A 1.2 kg servo stands shaft down on four cast posts in a robot arm and drives a belt to a pulley 139.8 mm ahead. It needs a mount that lets a fitter tension the belt by about 2 mm each way and then lock it. From the motor's axis, x toward the pulley and height zero at the post tops, the posts are 12 mm thick with M4 threads at x -20.2 and 14.8, y ±42. The motor has a 50 mm spigot and a 6 mm flange with four holes for M4 x 10 screws on a 70 mm circle. Another motor, 40 mm square, stands 57.5 mm behind. The belt pulls about 71 N at peak, besides its tension. The arm accelerates hard all day; 500 a year.

A flat plate with one bent tab does the mounting and the tensioning, so I laser cut and bend it from S235 and zinc plate it.

The 4.76 mm thickness comes from the motor's screws: 10 mm less the 6 mm flange leaves 4 mm of thread, one diameter in steel. That saves nuts that nobody could reach under the plate. A 50.2 mm hole centres the spigot.

Four slots over the posts allow 2 mm of travel each way. The tab bends down at a rear corner, beside the motor behind rather than into it. It holds an M4 screw 10 mm below the post tops, in line with one post. The screw's hole starts only about 2 mm from the bend, which would pull it oval, so I leave it out of the laser cutting and drill and tap it after bending, before the zinc. Turning the screw against the post's side pushes the plate backward and tightens the belt in fine steps, with both hands free for the slot screws. The cast post serves as the abutment, so no further bracket is needed.

The model, in CadQuery:

```python
"""J3 motor plate."""

import math
import cadquery as cq

OUTER_LENGTH = 275
CLEAR = {3: 3.4, 4: 4.5, 5: 5.5, 8: 9}
SLOT_TRAVEL = 4
SERVO_200 = {"spigot": 50, "circle": 70}
POST_Z = 66
POSTS = [(x, s * 42) for x in (115, 150) for s in (-1, 1)]
HTD_5M = {"pitch": 5}
J3_BELT = {"tooth": HTD_5M, "length": 425, "large": 34, "small": 24}
PLATE_T, PLATE_BEND, PLATE_HALF, TAB_WIDTH, TAB_STUB, TENSION_Z = 4.76, 6.2, 48.5, 13, 1, 56
J3_PLATE_X = (-32, 33)
J3_TAB = 17


def polar(r, degrees, centre=(0, 0)):
    return centre[0] + r * math.cos(math.radians(degrees)), centre[1] + r * math.sin(math.radians(degrees))


def circle_of(d, count, start=0, centre=(0, 0)):
    return [polar(d / 2, start + 360 * k / count, centre) for k in range(count)]


def pitch_radius(belt, teeth):
    return teeth * belt["tooth"]["pitch"] / math.tau


def centres(belt):
    large, small = pitch_radius(belt, belt["large"]), pitch_radius(belt, belt["small"])
    free = belt["length"] - math.pi * (large + small)
    return round((free + math.sqrt(free * free - 8 * (large - small) ** 2)) / 4, 1)


J3_X = OUTER_LENGTH - centres(J3_BELT)


def servo_screws(servo):
    return circle_of(servo["circle"], 4, 45)


root = J3_PLATE_X[0] - TAB_STUB
bend = (root, -PLATE_BEND)
inside, outside = root - PLATE_BEND, root - PLATE_BEND - PLATE_T

# The tension tab: its stub, a quarter turn of sheet and the leg
tab = (
    cq.Workplane("XZ", origin=(0, PLATE_HALF, 0))
    .moveTo(J3_PLATE_X[0], 0)
    .lineTo(root, 0)
    .threePointArc(polar(PLATE_BEND, 135, bend), (inside, -PLATE_BEND))
    .lineTo(inside, -J3_TAB)
    .lineTo(outside, -J3_TAB)
    .lineTo(outside, -PLATE_BEND)
    .threePointArc(polar(PLATE_BEND + PLATE_T, 135, bend), (root, PLATE_T))
    .lineTo(J3_PLATE_X[0], PLATE_T)
    .close()
    .extrude(TAB_WIDTH)
)

plate = (
    cq.Workplane("XY")
    .center(sum(J3_PLATE_X) / 2, 0)
    .box(J3_PLATE_X[1] - J3_PLATE_X[0], 2 * PLATE_HALF, PLATE_T, centered=(True, True, False))
    .edges("|Z and (>X or <Y)")
    .fillet(4)
    .faces(">Z")
    .workplane(origin=(0, 0, 0))
    .hole(SERVO_200["spigot"] + 0.2)
    .pushPoints([(x - J3_X, y) for x, y in POSTS])
    .slot2D(SLOT_TRAVEL + CLEAR[4], CLEAR[4])
    .cutThruAll()
    .pushPoints(servo_screws(SERVO_200))
    .hole(4)
    .union(tab)
)

# The tension screw's hole in the tab
result = (
    plate.faces("<X")
    .workplane(origin=(outside, POSTS[1][1], TENSION_Z - POST_Z))
    .hole(4, PLATE_T)
)
```
